- Keeps the front end of a server rail on its rack post. It snaps in by itself as the rail is pushed on, and a fingertip frees it with 25 N at most.
- Datums: post's outer face; inner face of the rail's web.
- The post is 2 to 3 mm thick. Its edge lies 1.4 mm outwards of the web's inner face.
- The web is 1.2 mm thick, with an opening 18 mm wide from 3.2 to 14 mm behind the post's face. Behind the opening nothing stands out from the web's inner face, up to about 80 mm.
- At rest, nothing may hang more than 1.3 mm below the web, as a sliding catch passes there. When pressed, there are 3.6 mm.
- Worst pull on the rail: 150 N forwards.
- 120,000 a year, dry rooms.

One strip can be spring, ramp and hook at once, so this is a single leaf of hard 301 stainless, 17 x 0.8 mm, stamped in a progressive die. It lies flat under the web, on two 3 mm rivets at 58.5 and 71.5 mm.

The nose rises through the opening at 50°, so that the post's edge presses it in, and ends in a raised flat for the finger. Its end stands 3.8 mm behind the post's face, which clears a 3 mm post by 0.8 mm. The bends have an inside radius of four thicknesses, to suit hard strip.

Freeing it means sinking the nose by 3 mm. Over 50 mm of free length, 3EIδ/L³ gives about 10 N before any preload. The 150 N pull acts at most 4.4 mm off the leaf's plane and bends it to about 370 MPa, which hard strip stands easily. That pull also tips the nose outwards, further behind the post.

CAD program (CadQuery, mm):

```python
"""Front latch."""

import math

import cadquery as cq

CORNER_R = 1
FRONT_T = 0.8
LEAF_W = 17
LEAF_END = 5
FRONT_BOW_Y = 40
LEAF_BEND = (0.1, 8 * FRONT_T)
NOSE_Y, NOSE_R = 13.8, 4 * FRONT_T
NOSE = [(50, NOSE_R), 1.5, (-40, NOSE_R), 4.1]  # a ramp for the post, then a raised flat for the finger
FRONT_RIVETS = [(0, 58.5), (0, 71.5)]
RIVET_HOLE = 3.1


def draw(section, points, moves):
    """Draw one side of the sheet: an arc takes two points, a straight takes one."""
    points = iter(points)
    for move in moves:
        if isinstance(move, tuple):
            section = section.threePointArc(next(points), next(points))
        else:
            section = section.lineTo(*next(points))
    return section


def bent(plane, start, moves, t, way=1):
    """Section of bent sheet from its underside at start: a number is a straight, (angle, inside radius) a bend up."""
    x, y, heading = start, t / 2, 0
    under, top = [(start, 0)], [(start, t)]

    def up(angle):
        return -way * math.sin(angle), math.cos(angle)

    for move in moves:
        if isinstance(move, tuple):
            turn = math.radians(move[0])
            r = math.copysign(move[1] + t / 2, turn)
            ux, uy = up(heading)
            cx, cy = x + r * ux, y + r * uy
            stations = []
            for angle in (heading + turn / 2, heading + turn):
                ux, uy = up(angle)
                stations.append((cx - r * ux, cy - r * uy, angle))
        else:
            stations = [(x + way * move * math.cos(heading), y + move * math.sin(heading), heading)]
        for x, y, heading in stations:
            ux, uy = up(heading)
            under.append((x - ux * t / 2, y - uy * t / 2))
            top.append((x + ux * t / 2, y + uy * t / 2))

    section = draw(plane.moveTo(*under[0]), under[1:], moves)
    section = section.lineTo(*top[-1])
    return draw(section, top[-2::-1], moves[::-1]).close()


rivets = FRONT_RIVETS
bow = FRONT_BOW_Y
t = FRONT_T

end = rivets[-1][1] + LEAF_END
leaf = (
    bent(
        cq.Workplane("YZ", origin=(0, 0, -t)),
        end,
        [end - bow, LEAF_BEND, bow - NOSE_Y, *NOSE],
        t,
        way=-1,
    )
    .extrude(LEAF_W / 2, both=True)
    .edges("|Z")
    .edges(">Y")
    .fillet(CORNER_R)
)
holes = cq.Workplane("XY").pushPoints(rivets).circle(RIVET_HOLE / 2).extrude(2 * t, both=True)

result = leaf.cut(holes)
```
